Two parallel bars, 75 mm apart one above the other, carry a motor head out over a patient and slide sideways through a control box. This is one of the bars.

- It slides in plastic bushes of 18.2 mm bore, in two cheeks 128 mm apart.
- Travel is 300 mm, set by hand.
- At each end it is gripped in an upright, 32 mm across. The uprights' centres are 520 mm apart. In each upright an M6 screw crosses the bar horizontally on that centre.
- At full reach the pair carries 70 N·m of bending at the bush, and 55 N·m of twist; each bar takes half.
- The surface is in sight, is wiped with disinfectant, and must stay smooth.
- 300 a year. The machine is lifted by hand, so weight counts.

The bushes set 18 mm outside, which leaves the wall to choose. With 2.5 mm the tube has a section modulus of 417 mm³. Half the bending, 35 N·m, gives 84 MPa, and half the twist gives 33 MPa in shear. S355 carries both with a wide margin. A solid bar would be a third stronger but weigh 1.1 kg instead of 0.53.

The length is 552 mm: 520 between the uprights' centres plus half an upright at each end, so the ends finish flush with them.

Precision steel tube is sawn to length, and its drawn surface needs no turning. A 6.6 mm hole crosses it at each upright for the M6 screw. Both holes lie inside the grips, away from the bush, where bending is highest. Chrome plating gives the bushes a smooth track and withstands wiping.

The model, in CadQuery:

```python
"""Cross tube."""

import cadquery as cq

TUBE_D = 18
TUBE_WALL = 2.5
INNER_X = -238
OUTER_X = 282
UPRIGHT_D = 32
CLEAR = {2: 2.4, 3: 3.4, 4: 4.5, 5: 5.5, 6: 6.6, 8: 9, 10: 11}

length = OUTER_X - INNER_X + UPRIGHT_D
part = (
    cq.Workplane("YZ", origin=(-UPRIGHT_D / 2, 0, 0))
    .circle(TUBE_D / 2)
    .circle(TUBE_D / 2 - TUBE_WALL)
    .extrude(length)
)
holes = (
    cq.Workplane("XZ")
    .pushPoints([(x, 0) for x in (0, OUTER_X - INNER_X)])
    .circle(CLEAR[6] / 2)
    .extrude(TUBE_D, both=True)
)

result = part.cut(holes)
```
